On a robot's vacuum gripper an upright plate steadies the carton from behind, and two suction cups reach through it to draw the carton against it. With the origin on the tool axis, x across and y up, the cups are 50 mm in diameter at (±132, −48). Four standoffs with M5 threads carry the plate at (±85, −88) and (±52, −10). Their ends are 9 mm behind the free cups' lips. A rubber-faced plate above begins at y = 12. In a hard stop a 15 kg carton pushes with 150 N, possibly at one end. Cardboard must slide along it without catching. 150 a year.

The plate must stop the carton after the cups have closed a little, so its face belongs a few millimetres behind their lips. A thickness of 4.76 mm leaves 4.2 mm for that.

It is cut by laser from 6061-T6, 330 × 100 mm, with its top edge at y = 0, clear of the plate above. The cups pass through 53 mm holes with 1.5 mm all round.

With 150 N at one end and the inner standoffs taken as the support, the lever is 113 mm. With the screw hole there taken off the section, the stress is 150 × 113 / 340 = 50 MPa, low for this alloy.

Nothing may snag the carton. The four screws are countersunk 11.4 mm wide, so their heads lie flush. The corners have 6 mm radii and the outline is chamfered 0.5 mm on both faces. Cardboard slides over the rims of the two cup holes too, and sharp from the laser they could catch it, so both have a 0.5 mm chamfer on the carton's side.

The model, in FreeCAD:

```python
"""Apron plate."""

import FreeCAD as App
import Part
from FreeCAD import Vector

CLEAR = {3: 3.4, 4: 4.5, 5: 5.5, 6: 6.6, 8: 9, 10: 11, 12: 13.5, 20: 22}
PLATE_BREAK = 0.5


def grid(xs, ys):
    return [(x, y) for y in ys for x in xs]


BACK_W = 330
BACK_LOW = -100
GUARD_T = 4.76
CUP_HOLE = 53
APRON_CUPS = grid((-132, 132), (-48,))
APRON_POSTS = grid((-85, 85), (-88,)) + grid((-52, 52), (-10,))

COUNTERSINK = 11.4  # for ISO 10642 M5


def guard_plate(cups, posts):
    """A plate that the cups draw the carton against."""
    stop = Part.makeBox(BACK_W, -BACK_LOW, GUARD_T, Vector(-BACK_W / 2, BACK_LOW, 0))
    corners = [e for e in stop.Edges if abs(e.CenterOfMass.z - GUARD_T / 2) < 0.01]
    stop = stop.makeFillet(6, corners)
    outline = [e for e in stop.Edges if abs(e.CenterOfMass.z - GUARD_T / 2) > 1]
    stop = stop.makeChamfer(PLATE_BREAK, outline)

    stop = stop.cut([Part.makeCylinder(CUP_HOLE / 2, GUARD_T + 2, Vector(x, y, -1)) for x, y in cups])
    # the carton slides over the rims of the cup holes too
    rims = [
        e for e in stop.Edges
        if isinstance(e.Curve, Part.Circle)
        and abs(e.Curve.Radius - CUP_HOLE / 2) < 0.01
        and e.CenterOfMass.z > GUARD_T - 0.01
    ]
    stop = stop.makeChamfer(PLATE_BREAK, rims)

    sink = COUNTERSINK / 2
    for x, y in posts:
        stop = stop.cut(Part.makeCylinder(CLEAR[5] / 2, GUARD_T + 2, Vector(x, y, -1)))
        stop = stop.cut(Part.makeCone(0, sink, sink, Vector(x, y, GUARD_T - sink)))
    return stop


result = guard_plate(APRON_CUPS, APRON_POSTS)
Part.show(result)
```
